This is the lower of two plates that grip the four arms of a 7-inch quadcopter. Datum: the aircraft's middle, x to the left, y to the tail, in mm.

- Arms lie on top, on M3 screws at (±32.9, -83.9), (±15.6, -80.8), (±33.4, 12.0) and (±15.6, -6.9). Front arms point 10 degrees forward of sideways, rear arms 46.8 degrees behind it. They are 12.6 wide where the upper plate's grip ends, at x = ±39.
- The camera cage stands on M3 screws at (±12.75, -110).
- Four M3 button screws, heads 5.7 wide, hang under the upper plate at (±15.25, -59.25) and (±15.25, -28.75). A hex key must reach them from below.

Button heads pull on the underside with 1,000 N each. Full thrust presses each arm root down with about 90 N. It lands on grass and gravel, and every gram counts. 2,000 a year.

The plate has to tie four arm roots and the cage together in one plane, stiffly and lightly. I rout it from 2.5 mm T700 carbon laminate, which needs no tooling at 2,000 a year.

Four wings follow the arms' headings out to the end of the upper plate's grip, so each arm is held on both faces. Between them the plate narrows to a 41 mm waist, with 15 mm radii in the armpits.

The screw holes are 3.2 mm with a lead-in on the upper face only. The underside stays flat, so a button head bears on 17.5 mm² and 1,000 N gives 57 MPa. Four 7 mm holes under the upper plate's screws pass the key and even the 5.7 mm heads. They leave only 1.75 mm of laminate at the waist's edge, which I accept because the arm loads enter at the wings.

Three vents and four 7 mm holes under the arm roots take out weight.

The model, in CadQuery:

```python
"""Bottom plate."""

import cadquery as cq

PLATE_T = 2.5
M3_HOLE = 3.2
FRONT = dict(motor=(121.5, -99.5), angle=-10, nut=90, post=107.5, eye=(6.5, -82.5, 7), wing=84)
REAR = dict(motor=(115.5, 99.5), angle=46.8, nut=120, post=146, eye=(6.5, -10.3, 7), wing=112)
ARM_ROOT_HALF = 6.3


def on_arm(arm, inboard, across=0):
    """The point of the plan that lies so far inboard of a left motor, and so far across its arm."""
    motor = cq.Location(cq.Vector(*arm["motor"]), cq.Vector(0, 0, 1), arm["angle"])
    x, y, _ = (motor * cq.Location(cq.Vector(-inboard, across, 0))).toTuple()[0]
    return x, y


def both(points):
    """Points of the left side, each with its twin on the right."""
    return [(side * x, *rest) for x, *rest in points for side in (1, -1)]


def mirrored(half):
    """A whole outline from its left half."""
    return [*half, *[(-x, y, r) for x, y, r in reversed(half)]]


STACK_PITCH = 30.5
STACK_Y = -44
SQUARE = both([(STACK_PITCH / 2, -STACK_PITCH / 2), (STACK_PITCH / 2, STACK_PITCH / 2)])
STACK_HOLES = [(x, y + STACK_Y) for x, y in SQUARE]
ARM_NUTS = both([on_arm(arm, arm["nut"]) for arm in (FRONT, REAR)])
ARM_POSTS = both([on_arm(arm, arm["post"]) for arm in (FRONT, REAR)])
CAMERA_W = 19
CHEEK_T = 6.5
CAGE_X = (CAMERA_W + CHEEK_T) / 2
CAGE_FOOT_Y = -110
CAGE_FEET = both([(CAGE_X, CAGE_FOOT_Y)])
WAIST = 20.5
BULKHEAD_Y = -89
FRONT_ARMPIT = (WAIST, -74.5, 15)
REAR_ARMPIT = (WAIST, -12, 15)
WINGS = [(*on_arm(FRONT, FRONT["wing"], -ARM_ROOT_HALF), 3), (*on_arm(FRONT, FRONT["wing"], ARM_ROOT_HALF), 3), FRONT_ARMPIT,
         REAR_ARMPIT, (*on_arm(REAR, REAR["wing"], -ARM_ROOT_HALF), 3), (*on_arm(REAR, REAR["wing"], ARM_ROOT_HALF), 3)]
BOTTOM_OUTLINE = [(7, -117.5, 2), (9, -119.5, 2), (16, -119.5, 2), (16.5, -106, 8), (13, -98, 8), (18, BULKHEAD_Y, 6), *WINGS, (25, 20.5, 4), (19, 7, 15), (11, 0.5, 10)]
VENT_R = 2.5  # vents, left half
BOTTOM_VENTS = [[(6, -68), (12.5, -46)], [(12.5, -42), (6, -20)], [(8.5, -113.5), (7, -93)]]
KEY_HOLE = 7  # lets a key reach the stack screws
LEAD_IN = 0.3


def outline(corners):
    """A sketch through corners (x, y, radius)."""
    points = [(x, y) for x, y, _ in corners]
    sketch = cq.Sketch().polygon([*points, points[0]])
    for x, y, r in corners:
        sketch = sketch.reset().vertices(cq.selectors.NearestToPointSelector((x, y, 0))).fillet(r)
    return sketch.reset()


plate = cq.Workplane("XY").placeSketch(outline(mirrored(BOTTOM_OUTLINE))).extrude(PLATE_T)
for vent in BOTTOM_VENTS:
    corners = mirrored([(*corner, VENT_R) for corner in vent])
    plate = plate.cut(cq.Workplane("XY").placeSketch(outline(corners)).extrude(PLATE_T))

# screw holes with a lead-in on top
plate = (
    plate.faces(">Z").workplane(origin=(0, 0, 0))
    .pushPoints([*ARM_NUTS, *ARM_POSTS, *CAGE_FEET])
    .cskHole(M3_HOLE, M3_HOLE + 2 * LEAD_IN, 90)
    .pushPoints(STACK_HOLES)
    .hole(KEY_HOLE)
)
for x, y, diameter in both([FRONT["eye"], REAR["eye"]]):
    plate = plate.pushPoints([(x, y)]).hole(diameter)

result = plate
```
